This is the upper cover of a wheeled pool cleaner, in full sun and chlorinated water, and it must lift straight off for service. Measured with x forward, y left and z up from the floor, it meets the base's rim at z = 80 (y = −72 to 84, with a nose slanting from x = 176 on the right to 87 on the left, and a rear at x = −108 that slants forward from y = 10 to x = −80 on the left) and clears a turbine housing of 44 mm radius about x = 0 and 40 mm about x = 44, both at z = 87.5, wheel hubs of 26 mm at x = 120 and −65 on the right and 13 mm at x = 0 on the left. A 64 mm tube at x = 38 carries a sprung latch, 20 mm wide, on its front at z = 195.6; a 32 mm pipe at x = −22, with a 15 mm arm reaching back to x = −104, ends in a fixed 45 mm swivel cap centred near x = −35, and a 4.2 mm screw comes from behind at z = 163.5. It passes through a separate rear cover, whose strip, 43 mm wide and 2 mm thick, shuts the slot behind the pipe and rests on this part at z = 167.5, and then through the base's rear plate. That plate is 54 mm wide at the rim and ends at z = 167.5; its inner face, where this part ends, leans from x = −118.7 at the rim to −119.6 at the top.

Everything follows from lifting the cover over a swivel cap that stays on its pipe. The top has a slot about 43 mm wide, open from x = −106 to −3, which widens to a round of about 49 mm where the 45 mm cap passes.

ASA keeps its surface in sunlight. The piece is one moulding with 2.4 mm walls, parted at the rim. The core shuts the tube's hole, the slot and the hub notches, all of which open along the pull, and one slide forms the open rear.

A fin rises round the tube and supports the latch's ledge high up, 0.5 mm below the latch, so that it clicks in freely. At the rear a sunk bridge joins the slot's two sides and carries a lug for the single screw. One latch and one screw then hold the whole cover. Shoulders are rounded to 6 mm and the fin blends into the body with 4 mm.

The model, in build123d:

```python
"""Top housing."""

import functools
import math
from build123d import *

WALL = 2.4
DRAFT = math.tan(math.radians(1))
LEAST = math.tan(math.radians(0.6))  # draft of ribs, bores and tall walls
LEAD_IN = 0.4
PILOT_D = 3.3
TYRE_D = 175
AXLE_Z = TYRE_D / 2
FRONT_X, REAR_X = 120, -65
TUBE_X = 38
SEAM_Z, SKIN_RIGHT, SKIN_LEFT, SKIN_REAR, NOSE_X, NOSE_SLANT = 80, -72, 84, -108, 135, 0.57
CORNER_R, SHOULDER_R, BLEND_R, REAR_LEAN = 9, 6, 4, math.tan(math.radians(6))
DECK_Z, DECK_FALL = 147, 0.09
NOSE_DROP = [(-3, 60), (0, 45), (4, 34), (10, 24), (21, 13), (36, 5.5), (55, 1.3), (78, 0)]  # distance behind the nose, drop
SIDE_DROP = [(-78, 14.5), (-66, 7.5), (-50, 2.6), (-20, 0.2), (20, 0.2), (50, 2.8), (70, 7.5), (90, 17)]  # y, drop
FIN_PLAN = [(-126, 26.2), (-85, 30.5), (-46, 35), (0, 40), (38, 41.5), (64, 38), (86, 27.5), (101, 15.5), (110, 6.5)]  # x, half width
FIN_TIP = 113.5
FIN_CREST = [(120, 126), (102, 158), (88, 178), (64, 202), (28, 219.5), (-13, 229.5), (-45, 232.5)]
FIN_SWEEP = [(-45, 232.5), (-50, 205), (-62, 184), (-85, 172.5), (-130, 170)]
SLOT_X, SLOT_HALF = (-106, -3), 21
RELIEF_X, RELIEF_D = -35, 50  # the slot widens here, so that the housing lifts off over the swivel's cap for service
PLATE_X = -122
PLATE_T = 3.3
PLATE_TOP = 167.5
TOWER_HALF = 27
COVER_HALF = 21.5
TOP_SCREW_Z = 163.5
TUBE_D = 64
LATCH_Z = 195.6
LATCH_HALF = 10
LATCH_OUT = 2.2
BEND_Z = 238


def box_corners(x0, x1, y0, y1):
    return [(x0, y0), (x1, y0), (x1, y1), (x0, y1)]


def shifted(points, inset, closed=True):
    """The points of an anticlockwise outline moved inward: by one distance, or by one for each edge."""
    count, moved = len(points), []
    insets = inset if isinstance(inset, list) else [inset] * count
    for k, (x, y) in enumerate(points):
        edges = [(k - 1) % count, k] if closed else [max(k - 1, 0), min(k, count - 2)]
        (ax, ay), (bx, by) = [((points[e][1] - points[(e + 1) % count][1]) / (run := math.dist(points[e], points[(e + 1) % count])),
                               (points[(e + 1) % count][0] - points[e][0]) / run) for e in edges]
        a, b = (insets[e] for e in edges)
        if a == b:
            mitre = a / (1 + ax * bx + ay * by)
            moved.append((x + (ax + bx) * mitre, y + (ay + by) * mitre))
        else:
            cross = ax * by - ay * bx
            moved.append((x + (a * by - b * ay) / cross, y + (b * ax - a * bx) / cross))
    return moved


def outline(points, height=0, inset=0, radius=0, plane=Plane.XY):
    """A polygon with rounded corners, at a height over a plane."""
    face = Face(Wire.make_polygon([(x, y, height) for x, y in shifted(points, inset)]))
    return plane * (face.fillet_2d(radius, face.vertices()) if radius else face)


def drafted(points, start, end, inset=0, radius=0, slope=DRAFT, plane=Plane.XY):
    """Two outlines to loft between: the one at the end is smaller by the draft."""
    return [outline(points, start, inset, radius, plane), outline(points, end, inset + abs(end - start) * slope, radius, plane)]


def tapered(sections):
    return Solid.make_loft([section.outer_wire() for section in sections], ruled=True)


def profile(points, plane=Plane.XZ):
    """A closed sketch of lines; a point with a third entry is the middle of an arc."""
    ring, edges, k = [*points, points[0]], [], 0
    while k < len(points):
        if len(ring[k + 1]) == 3:
            edges.append(Edge.make_three_point_arc(ring[k], ring[k + 1][:2], ring[k + 2]))
            k += 2
        else:
            edges.append(Edge.make_line(ring[k], ring[k + 1]))
            k += 1
    return plane * Face(Wire(edges))


def turned(points, at=(0, 0, 0), way=(0, 0, 1), angle=360):
    """A profile of (radius, length) revolved about a line."""
    return Plane(at, z_dir=way) * Solid.revolve(profile(points), angle, Axis.Z)


def rod(start, end, diameter, slope=0):
    """A pin between two points that narrows by its draft."""
    run = Vector(end) - Vector(start)
    return turned([(0, 0), (diameter / 2, 0), (diameter / 2 - run.length * slope, run.length), (0, run.length)], start, run)


def post(at, start, end, diameter, slope=LEAST):
    return rod((*at, start), (*at, end), diameter, slope)


def pilot(at, way, depth):
    """A cored hole for a thread-forming screw, with its lead-in."""
    r, taper = PILOT_D / 2, depth * DRAFT / 2
    return turned([(0, 0), (r + taper + LEAD_IN, 0), (r + taper, LEAD_IN), (r - taper, depth), (0, depth)], at, way)


def nose_x(y, behind=0):
    return NOSE_X - NOSE_SLANT * y - behind


def plate_face(z):
    """x of the rear plate's inner face, which leans by its draft."""
    return PLATE_X + PLATE_T - (z - SEAM_Z) * LEAST


def sideways(y):
    """A sketch plane seen from the right: x forward, z up, at y."""
    return Plane.XZ.offset(-y)


SKIN = [(nose_x(SKIN_RIGHT), SKIN_RIGHT), (nose_x(SKIN_LEFT), SKIN_LEFT), (-80, SKIN_LEFT), (SKIN_REAR, 10), (SKIN_REAR, SKIN_RIGHT)]


def deck_section(y, side_drop, wall):
    """The body's section at y: the deck falls forward and rolls over into the slanted nose."""
    stretch = math.hypot(1, NOSE_SLANT)
    points = [(nose_x(y, behind * stretch), DECK_Z - DECK_FALL * nose_x(y,
        behind * stretch) * (1 - drop / 60) - drop * 1.12 - side_drop * (1 - drop / 60)) for behind, drop in NOSE_DROP]
    points += [(x, DECK_Z - DECK_FALL * x - side_drop) for x in (points[-1][0] + (PLATE_X - points[-1][0]) * k / 4 for k in (1, 2, 3, 4))]
    points = [(x - wall * (stretch - 1) * (k < 4), y, z) for k, (x, z) in enumerate(shifted(points, wall, closed=False))]
    corners = [points[-1], (points[-1][0], y, SEAM_Z - 20), (points[0][0], y, SEAM_Z - 20), points[0]]
    return Wire([Edge.make_spline(points), *(Edge.make_line(a, b) for a, b in zip(corners, corners[1:]))])


def shell_body(wall):
    """The lower body, or with a wall the room inside it."""
    low, high = SEAM_Z - bool(wall), DECK_Z + 30
    lean = [1.5 * DRAFT, DRAFT, REAR_LEAN, REAR_LEAN, DRAFT]
    with BuildPart() as body:
        loft([outline(SKIN, z, [wall + (z - SEAM_Z) * slope for slope in lean], CORNER_R - wall) for z in (low, high)], ruled=True)
        add(Solid.make_loft([deck_section(y, drop, wall) for y, drop in SIDE_DROP]), mode=Mode.INTERSECT)
        fillet([edge for edge in body.edges() if min(v.Z for v in edge.vertices()) > SEAM_Z + 1], SHOULDER_R - wall)
    return body.part


def fin_plan(z, wall):
    points = [*((x, -half) for x, half in FIN_PLAN), (FIN_TIP, 0), *FIN_PLAN[::-1]]
    points = [(x, y, z) for x, y in shifted(points, wall + (z - SEAM_Z) * DRAFT * 0.9, closed=False)]
    return Face(Wire([Edge.make_spline(points), Edge.make_line(points[-1], points[0])]))


def fin_body(wall):
    """The fin round the vacuum tube, or with a wall the room inside it."""
    side = shifted([*FIN_CREST, *FIN_SWEEP[1:]], wall, closed=False)
    crest, sweep = side[: len(FIN_CREST)], side[len(FIN_CREST) - 1 :]
    with BuildPart() as fin:
        with BuildSketch(Plane.XZ) as flank:
            with BuildLine():
                Spline(crest)
                Spline(sweep)
                Polyline(sweep[-1], (sweep[-1][0], SEAM_Z - 5), (crest[0][0], SEAM_Z - 5), crest[0])
            make_face()
            fillet(flank.vertices().sort_by(Axis.Y)[-1], 4.4 - wall)
        extrude(amount=60, both=True)
        add(tapered([fin_plan(z, wall) for z in (SEAM_Z - bool(wall), BEND_Z)]), mode=Mode.INTERSECT)
        if not wall:
            above = [edge for edge in fin.edges() if (edge @ 0.5).Z > DECK_Z - 20 and edge.bounding_box().min.Z > SEAM_Z + 1]
            along = [edge for edge in above if abs((edge @ 0.5).Y) > 0.1 and abs((edge % 0.5).Y) < 0.99]
            fillet([edge for edge in along if edge.center().X > FIN_PLAN[0][0] + 3], 2.2)  # both edges of the crest
    return fin.part


def top_openings():
    """What the top housing leaves open: the tube's hole, the slot for pipe, swivel cap and arm, and a notch for each hub."""
    hole = post((TUBE_X, 0), DECK_Z, BEND_Z, TUBE_D + 2.5)
    slot = tapered(drafted(box_corners(*SLOT_X, -SLOT_HALF - 1, SLOT_HALF + 1), DECK_Z + 10, BEND_Z, radius=9, slope=LEAST))
    slot += post((RELIEF_X, 0), PLATE_TOP, BEND_Z, RELIEF_D)
    notches = []
    for x, y, half in ((FRONT_X, SKIN_RIGHT, 15), (REAR_X, SKIN_RIGHT, 15), (0, SKIN_LEFT, 8)):
        arch = [(x + half + 0.3, SEAM_Z), (x + half, AXLE_Z), (x, AXLE_Z + half - 0.5, "arc"), (x - half, AXLE_Z), (x - half - 0.3, SEAM_Z)]
        notches.append(Solid.extrude(profile(arch, sideways(y - 6)), (0, 12, 0)))
    return [hole, slot, *notches]


def behind_plate():
    """All that lies behind the rear plate's inner face."""
    side = [(PLATE_X - 80, SEAM_Z - 2), (plate_face(SEAM_Z - 2), SEAM_Z - 2), (plate_face(PLATE_TOP + 10), PLATE_TOP + 10),
            (PLATE_X - 80, PLATE_TOP + 10)]
    return Solid.extrude(profile(side, sideways(-TOWER_HALF - 4)), (0, 2 * TOWER_HALF + 8, 0))


def top_pilot():
    return pilot((plate_face(TOP_SCREW_Z) - 0.1, 0, TOP_SCREW_Z), (1, 0, 0), 13)


@functools.cache
def make_top_housing():
    with BuildPart() as top:
        add(shell_body(0))
        add(fin_body(0))
        seams = [edge for edge in top.edges(Select.NEW) if edge.bounding_box().max.Z > SEAM_Z + 1]
        fillet(seams, BLEND_R)
        add(shell_body(WALL), mode=Mode.SUBTRACT)
        add(fin_body(WALL) + Solid.make_box(12, 40, 80, Plane((PLATE_X - 8, -20, SEAM_Z))), mode=Mode.SUBTRACT)
        # a sunk bridge carries the rear cover, and under it the lug for the rear screw
        loft(drafted(box_corners(PLATE_X, SLOT_X[0] + 10, -TOWER_HALF + 2.8, TOWER_HALF - 2.8), PLATE_TOP + 0.3, PLATE_TOP - WALL), ruled=True)
        loft(drafted(box_corners(PLATE_X, SLOT_X[0] - 1.5, -4.3, 4.3), PLATE_TOP - 0.5, TOP_SCREW_Z - 4), ruled=True)
        loft(drafted(box_corners(PLATE_X - 5, SLOT_X[0] + 12, -COVER_HALF - 0.5, COVER_HALF + 0.5), PLATE_TOP + 8, PLATE_TOP), ruled=True,
             mode=Mode.SUBTRACT)
        ledge = post((TUBE_X, 0), LATCH_Z + 10, LATCH_Z - 0.5, TUBE_D + 2 * LATCH_OUT + 0.45, DRAFT)  # under the tube's latch
        add([behind_plate(), top_pilot(), *top_openings(),
             ledge & Solid.make_box(20, 2 * LATCH_HALF + 1, 20, Plane((TUBE_X + 20, -LATCH_HALF - 0.5, LATCH_Z - 5)))], mode=Mode.SUBTRACT)
    return top.part


result = make_top_housing()
```
